In a 25 mm bore, this piston turns air pressure into push on a 10 mm rod. From its rear face, the datum, a 10 mm screw head clamps it to the rod's end with an M6 x 12 screw. Stop pads strike the same face between 12.4 and 18.8 mm in diameter. It carries a rubber seal, 2.2 mm wide and 3.9 mm high, a split guide ring, 4 mm wide and 1.5 mm thick, and an O-ring 10 x 1.5 against the rod. In front, a spring seat with a 19 mm flange pushes back on it; the deeper this seat lies, the shorter the cylinder. Thrust reaches 491 N and a blow at the stops up to 1400 N. Annual need: 20,000.

Low moving mass and modest stresses point to 6061-T6, turned from bar. The grooves and rod socket are cut in one chucking, so they run true to each other.

The body is 24.3 mm across and 20 mm long, so only the seal and guide ring touch the bore. The seal's 18 mm root leaves 3.5 mm for a 3.9 mm seal, a squeeze of a tenth. The guide ring's 21.75 mm root puts the ring at 24.75 mm, with 0.25 mm of play.

A 3 mm web is clamped between screw head and rod. At the outward stop the rod pulls on it through the screw: 1400 / (π x 10 x 3) = 15 MPa in shear.

The spring seat sits in a 19.3 mm recess, 11 mm deep. That leaves 1.2 mm of wall under the guide ring, but the stop load enters at the recess floor, behind this wall.

The part in CadQuery (millimetres):

```python
"""Piston."""

import cadquery as cq

EDGE = 0.2  # broken edges
LEAD = 0.5
CORD_DEPTH, CORD_GROOVE_W = 1.2, 2  # squeezes a cord by a fifth
ROD_D = 10
PISTON_D, PISTON_L = 24.3, 20  # the wear ring stands 0.2 proud of it
SEAL_ROOT_D, SEAL_GROOVE_W, SEAL_Z = 18, 2.65, 4.5
WEAR_ROOT_D, WEAR_GROOVE_W, WEAR_Z = 21.75, 4.15, 11.5  # leaves the ring 0.25 of play in the bore
SCREW_HOLE_D = 6.6
WEB = 3  # clamped between screw head and rod
SEAT_BORE_D, SEAT_BORE_L = 19.3, 11
SEAT_Z = PISTON_L - SEAT_BORE_L
ROD_RING_Z = (WEB + SEAT_Z) / 2


def half_section(*corners):
    """A half section to revolve about Z, from its corners (diameter, z)."""
    return cq.Workplane("XZ").polyline([(d / 2, z) for d, z in corners]).close()


def band(inner_d, outer_d, z, width):
    """The half section of a ring or groove that starts at z."""
    return half_section((inner_d, z), (outer_d, z), (outer_d, z + width), (inner_d, z + width))


piston = cq.Workplane("XY").circle(PISTON_D / 2).extrude(PISTON_L)
piston = piston.faces("<Z or >Z").edges().chamfer(LEAD)
for root_d, width, z in ((SEAL_ROOT_D, SEAL_GROOVE_W, SEAL_Z), (WEAR_ROOT_D, WEAR_GROOVE_W, WEAR_Z)):
    piston = piston.cut(band(root_d, PISTON_D, z - width / 2, width).revolve(360, (0, 0, 0), (0, 1, 0)))

# From the rear: hole through the web, socket for the rod, recess for the spring seat
bore = half_section(
    (0, 0), (SCREW_HOLE_D + 2 * EDGE, 0), (SCREW_HOLE_D, EDGE), (SCREW_HOLE_D, WEB),
    (ROD_D, WEB), (ROD_D, SEAT_Z - LEAD), (ROD_D + 2 * LEAD, SEAT_Z),
    (SEAT_BORE_D, SEAT_Z), (SEAT_BORE_D, PISTON_L - LEAD), (SEAT_BORE_D + 2 * LEAD, PISTON_L), (0, PISTON_L),
).revolve(360, (0, 0, 0), (0, 1, 0))
cord_groove = band(
    0, ROD_D + 2 * CORD_DEPTH, ROD_RING_Z - CORD_GROOVE_W / 2, CORD_GROOVE_W
).revolve(360, (0, 0, 0), (0, 1, 0))

result = piston.cut(bore).cut(cord_groove)
```
